- Carries a brass brush holder at welding potential inside an earthed iron housing.
- Datum: the tops of two housing posts; across and rearward from the table's axis.
- Posts: 21 mm across, at (±70, 198), with M8 threads.
- The holder's underside must lie 20 above the posts. It is 110 wide from 100 to 149 rearward, and 166 wide from there to 210.
- Its two brush channels run from front to back, from 2 to 42 either side of the middle, and are open below. The brushes slide on whatever lies under the holder, with 0.2 of play in height.
- Its two M8 screws are insulated from it, and tightened to 6 N·m, about 3.8 kN each.
- Earthed screw heads lie 9 below the post tops near the holder's front edge, and motor leads pass underneath.
- The holder weighs about 3 kg with its brushes; their springs push it rearward with 78 N. The housing tilts ±135°.
- Warm, with carbon dust. 300 a year.

Brush dust conducts, so the question is how far it must creep from brass to iron. Two insulating spacers on the posts would give 20 mm, but would leave the holder's live underside bare above earthed screws and motor leads, and the brushes without a floor. I make one plate with the holder's own outline, so that its whole underside is covered and the brushes slide on the plate's flat top.

Phenolic laminate stands the warmth and the clamping: 3,750 N on a post top of about 290 mm² is 13 MPa. At 20 mm thick the plate sets the height by itself, with no shims, and supports the holder out to its front edge, 98 mm ahead of the posts.

It is milled from plate as a plain T, 166 mm across the ears and 110 mm deep, with 6 mm radii at the ears and in the inner corners, where a cutter leaves them anyway. Two 9 mm holes let the screws through. There are no pockets, which would only gather dust.

The part in FreeCAD (millimetres):

```python
"""Brush insulator. x runs across and y rearward from the table's axis; the tops of the posts are at z = 13."""

import FreeCAD as App
import Part
from FreeCAD import Vector

CLEAR = {3: 3.4, 4: 4.5, 5: 5.5, 6: 6.6, 8: 9, 10: 11, 12: 13.5}
BRUSH_Z = 33
HOLDER_W = 110
HOLDER_Y0 = 100
HOLDER_Y1 = 210
EAR_W = 166
EAR_Y = 149
POST_X = 70
POST_Y = 198
POST_Z = 13


def both(*half):
    """Corners on the +x side, followed by their mirror images."""
    return [*half, *[(-x, y) for x, y in reversed(half) if x]]


POST_HOLES = both((POST_X, POST_Y))
HOLDER_PLAN = both((HOLDER_W / 2, HOLDER_Y0), (HOLDER_W / 2, EAR_Y), (EAR_W / 2, EAR_Y), (EAR_W / 2, HOLDER_Y1))

points = [Vector(x, y, POST_Z) for x, y in HOLDER_PLAN]
plan = Part.Face(Part.makePolygon(points + points[:1]))
insulator = plan.extrude(Vector(0, 0, BRUSH_Z - POST_Z))

# All upright edges are rounded, except the two at the front
corners = [e for e in insulator.Edges if e.BoundBox.ZLength > 1 and e.CenterOfMass.y > HOLDER_Y0 + 1]
insulator = insulator.makeFillet(6, corners)

for x, y in POST_HOLES:
    insulator = insulator.cut(Part.makeCylinder(CLEAR[8] / 2, BRUSH_Z - POST_Z + 2, Vector(x, y, POST_Z - 1)))

result = insulator
Part.show(result)
```
